A 30 A plug-in switch is pushed straight on to an indoor busway duct, and this contact must join its painted steel box to the duct's earth bar before any live contact touches, which happens 10 mm before home. It sits on the outside of the box's back, held by two M5 screws 13 mm apart along the bar; measured from that face with the unit home, the duct's face is 8 mm away and the bar, 4 mm thick and 32 deep, stands in a slot with its edge level with the duct's face, centred on the line through the screws. The slot is on one side only, so on a unit turned the wrong way round this part should land on the solid face and keep the live contacts off; 3,000 are needed a year.

To make first, the contact has to reach deep. Two legs grip the bar 32.8 mm from the box, and their lips meet its edge about 28 mm before home. Turned round, the lips end 39 mm out and strike the face while the box is still 31 mm from home. How hard a push they resist before splaying must be tested.

Phosphor bronze conducts and springs, so one piece of 0.8 mm strip does both jobs. It is laser-cut, bent and tin-plated. Paint under the foot would insulate it from the box, so the box's designer is asked to mask its back there before it is painted, over 16 x 28 mm centred between the two screws, the 28 mm along the bar. The foot's flat is 13 x 25 mm; the 1.5 mm to spare all round keeps its edge off the paint if the foot or the mask sits a little off. The program below models only the contact.

The legs stand 0.6 mm apart when free, so the 4 mm bar spreads each by 1.7 mm. On a 32 mm leg, 25 mm wide, that gives about 3 x 110,000 x 1.07 x 1.7 / 32³ = 18 N. The lips open to 8.4 mm and forgive 2 mm of misplacement each way. Two holes in the foot keep the legs parallel to the bar.

CAD program (CadQuery, mm):

```python
"""Earth spring.  Wrong way round, it lands on the duct's face to hold the live contacts off."""

from math import asin, atan2, cos, degrees, hypot, radians, sin
import cadquery as cq

BAR_DEPTH = 32
EARTH_BAR = 4
JAW_FOOT = 6.5
EARTH_W = 25
EARTH_PINCH = 1.7
EARTH_SCREW_Y = (-6.5, 6.5)
STRIP = 0.8
STRIP_R = 1.6
M5 = 5.5


def polar(centre, r, angle):
    return centre[0] + r * cos(radians(angle)), centre[1] + r * sin(radians(angle))


def tangent(foot, r, centre, seat):
    """Angle of the leg that runs from a bend at the end of a foot to a circle."""
    x, z = centre[0] - foot[0], centre[1] - foot[1]
    return degrees(atan2(z, x)) - degrees(asin((seat - r) / hypot(x, z)))


turn = STRIP + STRIP_R
foot = (JAW_FOOT, turn)  # centre of the bend at the foot
lip = (EARTH_BAR / 2 - EARTH_PINCH + turn, STRIP + BAR_DEPTH)  # centre of the bend at the lip
angle = tangent(foot, STRIP_R, lip, -turn)
flare = 55
foot_mid = angle / 2 - 90
lip_mid = (angle + flare) / 2 + 90
lip_outer = polar(lip, STRIP_R, flare + 90)
lip_inner = polar(lip, turn, flare + 90)

# half of the bent strip, seen from the side
half = (
    cq.Workplane("XZ")
    .moveTo(0, 0)
    .lineTo(JAW_FOOT, 0)
    .threePointArc(polar(foot, turn, foot_mid), polar(foot, turn, angle - 90))
    .lineTo(*polar(lip, STRIP_R, angle + 90))
    .threePointArc(polar(lip, STRIP_R, lip_mid), lip_outer)
    .lineTo(*polar(lip_outer, 6, flare))
    .lineTo(*polar(lip_inner, 6, flare))
    .lineTo(*lip_inner)
    .threePointArc(polar(lip, turn, lip_mid), polar(lip, turn, angle + 90))
    .lineTo(*polar(foot, STRIP_R, angle - 90))
    .threePointArc(polar(foot, STRIP_R, foot_mid), (JAW_FOOT, STRIP))
    .lineTo(0, STRIP)
    .close()
    .extrude(EARTH_W / 2, both=True)
)

screws = (
    cq.Workplane("XY")
    .pushPoints([(0, y) for y in EARTH_SCREW_Y])
    .circle(M5 / 2)
    .extrude(STRIP)
)

result = half.union(half.mirror("YZ")).cut(screws)
```
